Design the part that takes a reducer's torque to a field robot's wheel hub and closes the hub against water. Heights are outward from the hub's seat.

1. Torque: 70 N m peak, both ways, at up to 96 rpm.
2. Hub: bore 114.93 mm; recess 145 mm across and 14 deep round the seat; six M5 threads on a 130 mm circle. A tyre valve with a 10.5 mm body stands on that circle, midway between two threads.
3. Reducer output: face at height 15, with a 23.96 mm pilot 6 mm long and six M5 threads on a 44 mm circle. It floats 0.5 mm each way along the axis.
4. The reducer's standing case lies inside: 97 mm across up to height 4, 72 mm up to 13.
5. Nothing but the valve beyond height 26, the tyre's face.
6. Mud and hosing. 160 a year.

The output face stands 15 mm outside the hub's seat, with a standing case in between, so the part is a shallow dome. It is turned from 6061-T6. Spigot, inside and 24 mm bore are cut in one chucking, which keeps the output central in the hub.

- **Centring:** a 114.85 mm spigot enters the hub's bore with 0.08 mm of play, and a 24 mm bore takes the reducer's pilot.
- **Torque:** 70 N m puts 530 N on each inner screw and 180 N on each outer one, carried by friction between the faces that they clamp. The middle is 6 mm thick under the inner screws, and the flange is 4 mm.
- **Clearance:** the inside is 109 mm across, 6 mm clear of the case all round, and 2 mm clear of its end.
- **Outside:** the cap ends at height 21, so the screw heads stay inside the tyre's face.

An 11 mm hole lets the valve through. The part is anodised against mud. Flange sealant on the hub's seat and on the output's face keeps water out: bare, both joints would leak, and the pilot has 0.04 mm of play in its bore.

The part in CadQuery (millimetres):

```python
"""Wheel cover. Takes the reducer's torque to the hub, whose seat lies at z = 114; z runs outward."""

import math
import cadquery as cq

SPINDLE_L = 112
HUB_FACE = 114
COVER_D = 144
COVER_T = 4
OUTPUT_Z, CAP_Z = 129, 135
COVER_BACK = [(114, SPINDLE_L), (114.85, 112.4), (114.85, HUB_FACE), (COVER_D - 1, HUB_FACE), (COVER_D, 114.5)]
COVER_FRONT = [(74, CAP_Z), (78, 133), (110, 133), (116, 130), (116, HUB_FACE + COVER_T), (COVER_D - 1, HUB_FACE + COVER_T), (COVER_D, 117.5)]
COVER_INSIDE = [(110, SPINDLE_L), (109, 112.4), (109, OUTPUT_Z), (25, OUTPUT_Z), (24, 129.5), (24, CAP_Z)]
OUTPUT_PCD = 44
RIM_PCD = 130
CLEAR = {3: 3.4, 4: 4.5, 5: 5.5, 6: 6.6, 8: 9}
VALVE_HOLE = 11


def polar(pcd, angles):
    return [(pcd / 2 * math.cos(math.radians(a)), pcd / 2 * math.sin(math.radians(a))) for a in angles]


OUTPUT_SCREWS, RIM_SCREWS = (polar(pcd, range(0, 360, 60)) for pcd in (OUTPUT_PCD, RIM_PCD))
VALVE_AT = polar(RIM_PCD, [270])


def section(profile):
    """Half of a round piece, from its (diameter, z) corners."""
    return cq.Workplane("XZ").polyline([(d / 2, z) for d, z in profile]).close()


def boss(d, z0, z1, at=((0, 0),)):
    """A round boss from z0 to z1 at each place."""
    return cq.Workplane("XY", origin=(0, 0, z0)).pushPoints(at).circle(d / 2).extrude(z1 - z0)


cover = (
    section(COVER_BACK + COVER_FRONT[::-1] + COVER_INSIDE[::-1])
    .revolve(360, (0, 0, 0), (0, 1, 0))
    .cut(boss(CLEAR[5], SPINDLE_L, CAP_Z, RIM_SCREWS + OUTPUT_SCREWS))
    .cut(boss(VALVE_HOLE, SPINDLE_L, CAP_Z, VALVE_AT))
)

result = cover
```
